Please design the front support of a stand for a 1 kg aircraft, which sits in it nose-up by 3 degrees.

Heights are from the floor, widths from the centreline. Where this support stands, the flat undersides of the wing roots are 77 mm up, falling aft by 3 degrees, and reach from the pod's side out to 62 mm. They can bear weight; the pod's thin skin should only be guided sideways. The pod's lowest point is 50 mm up. It is rounded below, and at wing-root height it is 64 mm wide.

Two side plates, 2 mm thick, stand at 36 mm left and right and run aft to a second support. Each has two tabs 10 mm high, centred 15 and 53 mm up. This support carries about four fifths of the aircraft's 10 N. The stand must not tip sideways on a 10 degree slope; the weight's centre is 84 mm up. Forty a year.

A slope of 10 degrees needs a half width of 84 x tan 10° = 15 mm. The plate is 88 mm wide at the floor, so sideways it has plenty.

The load is about 8 N, so a 2 mm plate of phenolic laminate, routed to outline, is enough. Its upper corners spread into shoulders 110 mm across, under the wing roots, and stop short of the wing joints. Their top is 76.8 mm high, set to the lower, rear edge of the sloping contact.

Between the shoulders a saddle follows the pod's section with 0.4 mm of play. It keeps the aircraft centred while the weight stays on the roots. About 49 mm of plate remains below it.

Four slots, 2.2 mm wide, take the side plates' tabs for gluing. The cutter can't make a sharp inner corner, so each slot has small round reliefs. The two at each end run into each other and lengthen the slot from 10.2 to at least 10.8 mm, which leaves a tab 0.4 mm of play above and below. So the stand is glued with both supports upright on a flat table. The outer corners are rounded, 5 mm at the floor and 2 mm above.

CAD program (build123d, mm):

```python
"""Cradle front, drawn lying flat: x from the centreline, y up from the floor, z forward from its rear face.
In the aircraft's figures and CRADLE_Y, y runs aft and z up."""

import math
from bisect import bisect
from functools import cache
from itertools import accumulate
from build123d import *

HEIGHT, PITCH = 82, 3  # the airframe's origin above the floor, and its nose-up angle on the cradle
SIDES = (1, -1)  # left, right
PLAY = 0.2  # between printed or routed pieces that are pushed together
POD = [(-243, 1.5, 1.5, 1.5, 2), (-242, 5, 5.5, 5.5, 2), (-239, 9.5, 11, 11, 2.1), (-232, 15, 17.5, 17.5, 2.2), (-215, 23.5, 26, 27, 2.3),
       (-190, 30, 33, 34, 2.3), (-150, 34, 39, 39, 2.3), (-100, 35, 42, 40, 2.3), (-50, 34.5, 41.5, 37, 2.3), (0, 33, 38, 33, 2.3),
       (50, 31, 32, 28, 2.3), (100, 27, 26, 23, 2.3), (150, 18, 18.5, 16.5, 2.1), (182, 11.3, 11.3, 10.8, 2), (197, 9.5, 9.5, 9.5, 2), (207, 9, 9, 9, 2)]
POD_DRAFT = 3
THICK_PLATE = 2
CUTTER_R = 1
FLAT_Z = -4
CRADLE_W, CRADLE_R = 88, 5
CRADLE_Y = 20
SHOULDER_W, SHOULDER_H, SHOULDER_R = 110, 4, 2  # the flat undersides of the wing roots lie on four shoulders, which keep the aircraft from pitching and rolling
SADDLE_PLAY = 0.4  # the pod hangs between them in two saddles, which place it
CRADLE_SIDE_X = 36
CRADLE_TABS = (15, 53)
CRADLE_TAB = 10
CUT = Mode.SUBTRACT
Z = Vector(0, 0, 1)
AIR = Pos(0, 0, HEIGHT) * Rot(-PITCH, 0, 0)


def tan(degrees):
    return math.tan(math.radians(degrees))


def raked(degrees):
    """Upward, leaning aft."""
    return Z.rotate(Axis.X, -degrees)


def faired(rows, shares):
    """Rows at these shares of the whole run, on curves that pass through the given ones and never overshoot them."""
    steps = [math.hypot(b[0] - a[0], b[1] - a[1]) for a, b in zip(rows, rows[1:])]
    rates = [[(v - u) / h for u, v in zip(a, b)] for a, b, h in zip(rows, rows[1:], steps)]
    slopes = [rates[0], *([2 * p * q / (p + q) if p * q > 0 else 0 for p, q in zip(a, b)] for a, b in zip(rates, rates[1:])), rates[-1]]
    run, out = [0, *accumulate(steps)], []
    for share in shares:
        k = min(bisect(run, share * run[-1]), len(steps)) - 1
        t, h = (share * run[-1] - run[k]) / steps[k], steps[k]
        out.append([(1 + 2 * t) * (1 - t) ** 2 * a + t * (1 - t) ** 2 * h * p + t * t * (3 - 2 * t) * b + t * t * (t - 1) * h * q
                    for a, b, p, q in zip(rows[k], rows[k + 1], slopes[k], slopes[k + 1])])
    return out


def arch(y, half, high, fullness, draft=0):
    """Half a section, from the seam over the top (or under the belly) to the seam."""
    lean, points = tan(draft) * abs(high), []
    for k in range(13):
        across, rise = math.cos(k * math.pi / 12), round(math.sin(k * math.pi / 12), 9)
        swell = (abs(across) ** fullness + rise ** fullness) ** (-1 / fullness)
        points.append(Vector((half - lean * rise * swell) * across * swell, y, high * rise * swell))
    ways = [Vector(-lean, 0, way * high) * (math.pi / 12) for way in (1, -1)]
    return Edge.make_spline(points, ways, parameters=list(range(13)), scale=False)


@cache
def pod_body(inset=0.0, side=0, skirt=0.0):
    """The pod, so far inside its skin. side: only the upper (1) or lower (-1) half; skirt: how far that runs past the seam."""
    rows, sections = faired(POD, [(k / 39) ** 1.4 for k in range(40)]), []
    for k, (y, *sizes, fullness) in enumerate(rows):
        before, after = rows[max(k - 1, 0)], rows[min(k + 1, len(rows) - 1)]
        slants = [math.atan2(after[i] - before[i], after[0] - before[0]) for i in (1, 2, 3)]
        half, top, bottom = (size - inset * math.cos(slant) for size, slant in zip(sizes, slants))
        y += inset * math.sin(sum(slants) / 3)
        edges = [arch(y, half, high, fullness, POD_DRAFT) for high in (top, -bottom) if high * side >= 0]
        if side:
            foot = [(way * (half + skirt * tan(POD_DRAFT)), y, -side * skirt) for way in (-1, 1)] if skirt else []
            corners = [(-half, y, 0), *foot, (half, y, 0)]
            edges += [Edge.make_line(a, b) for a, b in zip(corners, corners[1:])]
        sections.append(Wire(edges))
    return Solid.make_loft(sections)


def pod_section(plane, inset):
    """The pod's section on a plane, in that plane's coordinates."""
    return plane.to_local_coords((pod_body(inset) & Face.make_rect(900, 900, plane)).faces()[0])


def across(y):
    """The plane across the pod at y, facing forward."""
    return Plane.XZ.offset(-y)


y = CRADLE_Y

top = HEIGHT + FLAT_Z / raked(PITCH).Z - (y + THICK_PLATE) * tan(PITCH)  # the underside of the wing roots
edge = [(CRADLE_W / 2, 0), (CRADLE_W / 2, top - 2 * SHOULDER_H), (SHOULDER_W / 2, top - SHOULDER_H), (SHOULDER_W / 2, top)]
with BuildPart() as plate:
    with BuildSketch():
        Polygon(*edge, *[(-x, z) for x, z in edge[::-1]], align=None)
        fillet([v for v in vertices() if v.Y > 0], SHOULDER_R)
        fillet(vertices().group_by(Axis.Y)[0], CRADLE_R)
        add(pod_section(Plane(AIR.inverse() * across(y).location), -SADDLE_PLAY), mode=CUT)
        with Locations(*[(side * CRADLE_SIDE_X, z) for side in SIDES for z in CRADLE_TABS]):
            Rectangle(THICK_PLATE + PLAY, CRADLE_TAB + PLAY, mode=CUT)
            with GridLocations(THICK_PLATE - 2 * PLAY, CRADLE_TAB - 2 * PLAY, 2, 2):
                Circle(CUTTER_R, mode=CUT)  # corner reliefs
    extrude(amount=THICK_PLATE)

result = plate.part
```
